This plate lies flat under a boat's hull and carries an underwater thruster's nose and duct, in salt water, 500 a year. Measured ahead from the plate's rear end and down from the hull's face: four M6 bolts come through the hull at 63 and 123 mm, 25 mm either side of centre, and reach 6 to 10 mm past its face; a duct 121 mm across has its axis 66.5 mm down, its front end at 39.5 mm and M4 threads in its crown at 9.5 and 29.5 mm; a round-ended strut 10 mm thick, tapered in two arcs over its front 26 mm to an edge of 4 mm radius, spans 148.5 to 200 mm, ends 8.5 mm down and has M5 threads at 159.5 and 183.5 mm. Three 3.6 mm leads must reach a 14 mm hull hole at 149.5 mm, 15 mm to port; each M5 screw can pull with 1.7 kN.

Everything meets at one flat plate, so I mill it from 6061-T6 in two set-ups and anodise it against salt. It is 10 mm thick: the M6 threads run right through, and the longest bolt reach ends flush with the underside.

A round saddle takes the duct. It is 4 mm deep at the centre and leaves 6 mm for the M4 screws. A pocket 1.5 mm deep, with 0.1 mm of play, follows the strut's outline and stops it from twisting on its two screws; 8.5 mm of plate stays above it for their sunk heads. All four heads are countersunk, because the hull lies on top of them.

To save threading the leads through a closed hole, a 4.5 mm slit runs in from the port edge to a 23 × 15 mm slot under the hull's hole. The sides are single arcs, 78 mm apart at the widest, which leaves at least 11 mm outside the bolts' centres.

The part in CadQuery (millimetres):

```python
"""Hull plate.

x runs aft from the plate's rear end, so places ahead of it are negative; y runs to starboard.
z runs up from the underside, and the hull's face is at z = PLATE_T.
Only AXIS_Z and PLATE_Z are heights above the duct's lowest point.
"""

from math import asin, cos, sin, sqrt
import cadquery as cq

DUCT_D, DUCT_BORE, DUCT_L = 121, 113, 40
DUCT_MID = -19.5
DUCT_SCREW_PITCH = 20
AXIS_Z = DUCT_D / 2
PLATE_T, PLATE_W = 10, 78
PLATE_Z = AXIS_Z + DUCT_BORE / 2
PLATE_WIDEST_X, PLATE_SIDE_R, PLATE_BOW_R = -90, 220, 11
EDGE_R = 1.5
SADDLE_COVE, SADDLE_RUN = 3, 2.5  # run-out of the duct's saddle
LEAD_HOLE, LEAD_HOLE_L, LEAD_HOLE_W = (-152, -15), 23, 15
SLIT_X, SLIT_W = -154, 4.5
BOLT_MID_X, BOLT_PITCH_X, BOLT_PITCH_Y = -93, 60, 50
STRUT_SCREW_X, STRUT_SCREW_PITCH = -171.5, 24
STRUT_SINK, STRUT_PLAY = 1.5, 0.1  # pocket that locates the strut
NOSE_X = -139
STRUT_FRONT, STRUT_CHORD, STRUT_T, STRUT_EDGE_R, STRUT_TAPER = -61, 51.5, 10, 4, 26  # the front is measured from NOSE_X
METRIC = {4: (0.7, 4.5, 8.96, 2.5), 5: (0.8, 5.5, 11.2, 3), 6: (1, 6.6, 13.44, 4)}
BOLT = (6, 35)
STRUT_SCREW = (5, 20)
DUCT_SCREW = (4, 10)
BOLT_AT = [(BOLT_MID_X + i * BOLT_PITCH_X / 2, j * BOLT_PITCH_Y / 2) for i in (-1, 1) for j in (-1, 1)]
STRUT_SCREW_AT = [(STRUT_SCREW_X + i * STRUT_SCREW_PITCH / 2, 0) for i in (-1, 1)]
DUCT_SCREW_AT = [(DUCT_MID + i * DUCT_SCREW_PITCH / 2, 0) for i in (-1, 1)]


def ogive(length, radius, tip):
    """An arc that leaves `radius` parallel to the axis and runs into a round tip: where the two meet."""
    arc = ((length - tip) ** 2 + radius**2 - tip**2) / (2 * (radius - tip))
    turn = asin((length - tip) / (arc - tip))
    return length - tip + tip * sin(turn), tip * cos(turn)


def countersink(size):
    """Diameter, countersink diameter and angle of the hole for an ISO 10642 screw."""
    return METRIC[size][1], METRIC[size][2], 90


def strut_section(play=0):
    """A round leading edge, two arcs to full thickness and a round trailing edge."""
    half, front = STRUT_T / 2 + play, STRUT_FRONT - play
    full, rear = STRUT_FRONT + STRUT_TAPER, STRUT_FRONT + STRUT_CHORD - STRUT_T / 2
    along, out = ogive(STRUT_TAPER + play, half, STRUT_EDGE_R + play)
    return (
        cq.Workplane("XY", origin=(NOSE_X, 0, 0))
        .moveTo(rear, half)
        .lineTo(full, half)
        .tangentArcPoint((full - along, out), relative=False)
        .threePointArc((front, 0), (full - along, -out))
        .tangentArcPoint((full, -half), relative=False)
        .lineTo(rear, -half)
        .threePointArc((rear + half, 0), (rear, half))
        .close()
    )


def plate_outline():
    """Two arcs from a square stern to a rounded bow."""
    rise = PLATE_SIDE_R - PLATE_W / 2
    stern = sqrt(PLATE_SIDE_R**2 - PLATE_WIDEST_X**2) - rise
    # the bow's arc touches both side arcs from within
    reach = PLATE_SIDE_R - PLATE_BOW_R
    run = sqrt(reach**2 - rise**2)
    bow = PLATE_WIDEST_X - run - PLATE_BOW_R
    bow_x = PLATE_WIDEST_X - run * PLATE_SIDE_R / reach
    bow_y = rise * PLATE_SIDE_R / reach - rise
    return (
        cq.Workplane("XY")
        .moveTo(0, -stern)
        .lineTo(0, stern)
        .threePointArc((PLATE_WIDEST_X, PLATE_W / 2), (bow_x, bow_y))
        .threePointArc((bow, 0), (bow_x, -bow_y))
        .threePointArc((PLATE_WIDEST_X, -PLATE_W / 2), (0, -stern))
        .close()
    )


# the outline with a slit, through which the leads slide into their hole
plate = (
    plate_outline()
    .extrude(PLATE_T)
    .pushPoints([LEAD_HOLE])
    .slot2D(LEAD_HOLE_L, LEAD_HOLE_W)
    .cutThruAll()
    .pushPoints([(SLIT_X, LEAD_HOLE[1] - PLATE_W / 4)])
    .rect(SLIT_W, PLATE_W / 2)
    .cutThruAll()
)
# all edges above and below, but for the stern's
plate = plate.edges("not (|Z or >X)").fillet(EDGE_R)

# saddle for the duct
saddle = (
    cq.Workplane("YZ", origin=(DUCT_MID - DUCT_L / 2 - SADDLE_RUN, 0, AXIS_Z - PLATE_Z))
    .circle(DUCT_D / 2)
    .extrude(DUCT_L + SADDLE_RUN)
    .faces("<X")
    .edges()
    .fillet(SADDLE_COVE)
)
# pocket for the strut
pocket = strut_section(STRUT_PLAY).extrude(STRUT_SINK)

result = (
    plate.cut(saddle)
    .cut(pocket)
    .faces(">Z")
    .workplane(origin=(0, 0, PLATE_T))
    .pushPoints(BOLT_AT)
    .hole(BOLT[0])
    .pushPoints(STRUT_SCREW_AT)
    .cskHole(*countersink(STRUT_SCREW[0]))
    .pushPoints(DUCT_SCREW_AT)
    .cskHole(*countersink(DUCT_SCREW[0]))
)
```
